The sealing jaws of a packing machine are drawn shut by two 16 mm rods. Each rod slides 46 mm in two ball bushes above a deck, 340 mm apart. Design the holder for one bush.

- The bush is 28 mm across and 37 mm long, with an oil hole at the top of its middle. It must not creep endwise, and a local mechanic must be able to change it.
- Grease has to reach it without dismantling.
- The rod's axis lies 34 mm above the 8 mm deck. The deck has two 6.6 mm holes, 15 mm either side of the axis, level with the bush's middle.
- The deck ends 24 mm in front of the front bushes' middle.
- At the rear bushes, a spring presses a washer of 17 × 30 mm against the holder's front face with up to 63 N.
- Load across the rod: (1223 N × 6 mm + 1286 N × 16 mm) / 340 mm = 82 N from the drive; allow 150 N with the jaws' weight.
- 2000 a year, all alike.

A ball bush needs a true round seat at a set height, and little strength: 150 N on 28 × 37 mm is 0.15 N/mm². Aluminium is enough, and it mills quickly. The block is 44 mm wide, 44 mm long and 56 mm high.

The length adds up from the bush: 37 mm, two circlip grooves of 1.3 mm, and 2.2 mm of metal outside each. That stays within the deck's edge by 2 mm. Circlips stop the bush both ways and come out with pliers, so it needs no press fit.

The bore's mouth has a chamfer of only 0.5 mm. It opens to 29 mm, and the spring's 30 mm washer still bears on the face. With 1 mm the washer would have nothing left to sit on.

Two M6 threads, 17 mm deep, take screws from under the deck. They stand beside the bore and end below it. A third M6 thread runs from the top into the bore, for a grease nipple right over the bush's oil hole.

The model, in OpenSCAD:

```openscad
// Guide block. Its origin is on the rod's axis, at the bush's middle, and y runs along the rod.
// DECK_Z (the deck's underside) and JAW_Z (the rod's axis) are heights above the floor.

$fn = 96;

LEAD_IN = 0.5;
PLATE_T = 8;
DECK_Z = 376;
DECK_TOP = DECK_Z + PLATE_T;
JAW_Z = 418;
LM_D = 28;
LM_L = 37;
GUIDE_W = 44;
GUIDE_L = 44;
GUIDE_TOP = 22;
GUIDE_BOTTOM = DECK_TOP - JAW_Z;
GUIDE_CHAMFER = 6;
GUIDE_SCREW_X = 15;
CIRCLIP_GROOVE_D = 29.4;  // DIN 472 for a bore of 28
CIRCLIP_GROOVE_W = 1.3;

SIDES = [-1, 1];
eps = 0.01;

// Block with its two long top edges chamfered
module block() {
    x = GUIDE_W / 2;
    c = GUIDE_CHAMFER;
    rotate([90, 0, 0])
        linear_extrude(GUIDE_L, center = true)
            polygon([
                [-x, GUIDE_BOTTOM],
                [x, GUIDE_BOTTOM],
                [x, GUIDE_TOP - c],
                [x - c, GUIDE_TOP],
                [-x + c, GUIDE_TOP],
                [-x, GUIDE_TOP - c]
            ]);
}

// Hole down from z = 0
module drill(d, depth) {
    translate([0, 0, -depth])
        cylinder(d = d, h = depth + eps);
}

// 45 degree countersink, widest at z = 0
module lead_in(d, lead = LEAD_IN) {
    translate([0, 0, -lead])
        cylinder(r1 = d / 2, r2 = d / 2 + lead + eps, h = lead + eps);
}

difference() {
    block();

    // bearing bore
    rotate([-90, 0, 0])
        cylinder(d = LM_D, h = GUIDE_L + 2 * eps, center = true);

    for (s = SIDES) rotate([-90 * s, 0, 0]) {
        translate([0, 0, GUIDE_L / 2])
            lead_in(LM_D);
        // circlip groove
        translate([0, 0, LM_L / 2])
            cylinder(d = CIRCLIP_GROOVE_D, h = CIRCLIP_GROOVE_W);
    }

    // screw holes from below
    for (s = SIDES)
        translate([s * GUIDE_SCREW_X, 0, GUIDE_BOTTOM])
            rotate([180, 0, 0])
                drill(6, 17);

    // grease nipple M6
    translate([0, 0, GUIDE_TOP])
        drill(6, GUIDE_TOP);
}
```
